Please design the end-stop block for a motor-driven slide in a physiotherapy device. One block hangs under the moving carriage and runs between two that stand on the base, each holding a rubber buffer. One shape should serve all three places.

The base's seat and the carriage's underside are parallel, 13 mm apart. Each has two M4 threads per block, 28 mm apart across the travel and centred on it. The buffers are 10 mm in diameter, on M4 studs 6 mm long. They must meet the hanging block squarely.

Room: 5 mm each way along the travel from the line of the threads, and 36 mm each way across. If the electrical limits fail, the drive leans on a stop with 160 N. Dry indoor use; 60 a year.

The gap is 13 mm, so I put the buffer's thread 6.5 mm above the mounting face. Turned over, the same block then presents its nose at exactly the buffer's height, and one part does for all three.

The nose is 14 mm wide and 12 mm high: it backs the whole 10 mm buffer and passes the opposite face with 1 mm to spare. An ear on each side, 6.5 mm thick, takes an M4 screw whose 4 mm head stays below the top of the nose.

The block is 8 mm thick along the travel, enough for the 7 mm screw heads and the 6 mm stud. Under 160 N it wants to tip about its heel: 160 × 6.5 / 4 = 260 N, or 130 N per screw, which is little for M4.

The profile is constant, so it is laser-cut from 8 mm aluminium plate. Only the two screw holes and the buffer's thread remain to be drilled.

The model, in build123d:

```python
"""Stop block."""

import functools
from build123d import *

UP = (0, 0, 1)
REAR = (1, 0, 0)
STANDING = (Align.CENTER, Align.MIN)
CLEAR = {3: 3.4, 4: 4.5, 5: 5.5, 6: 6.6}
DOG_T = 8
DOG_W = 38
DOG_H = 12
DOG_NOSE = 14
DOG_EAR = 6.5
DOG_PITCH = 28
BUFFER_UP = 6.5


def seat(point, way=UP, x_dir=None):
    """A place whose z axis points the given way."""
    return Plane(origin=point, x_dir=x_dir, z_dir=way).location


@functools.cache
def make_stop_block():
    """Two stand on the base with a buffer each, and the third hangs under the carriage."""
    with BuildPart() as block:
        with BuildSketch(Plane.YZ) as outline:
            Rectangle(DOG_W, DOG_EAR, align=STANDING)
            Rectangle(DOG_NOSE, DOG_H, align=STANDING)
            fillet([v for v in outline.vertices() if v.Y > 1 and abs(v.X) < DOG_NOSE], 2)
        extrude(amount=DOG_T / 2, both=True)
        with Locations([(0, y * DOG_PITCH / 2, DOG_EAR) for y in (-1, 1)]):
            Hole(CLEAR[4] / 2)
        with Locations(seat((DOG_T / 2, 0, BUFFER_UP), REAR)):
            Hole(2)
    return block.part


result = make_stop_block()
```
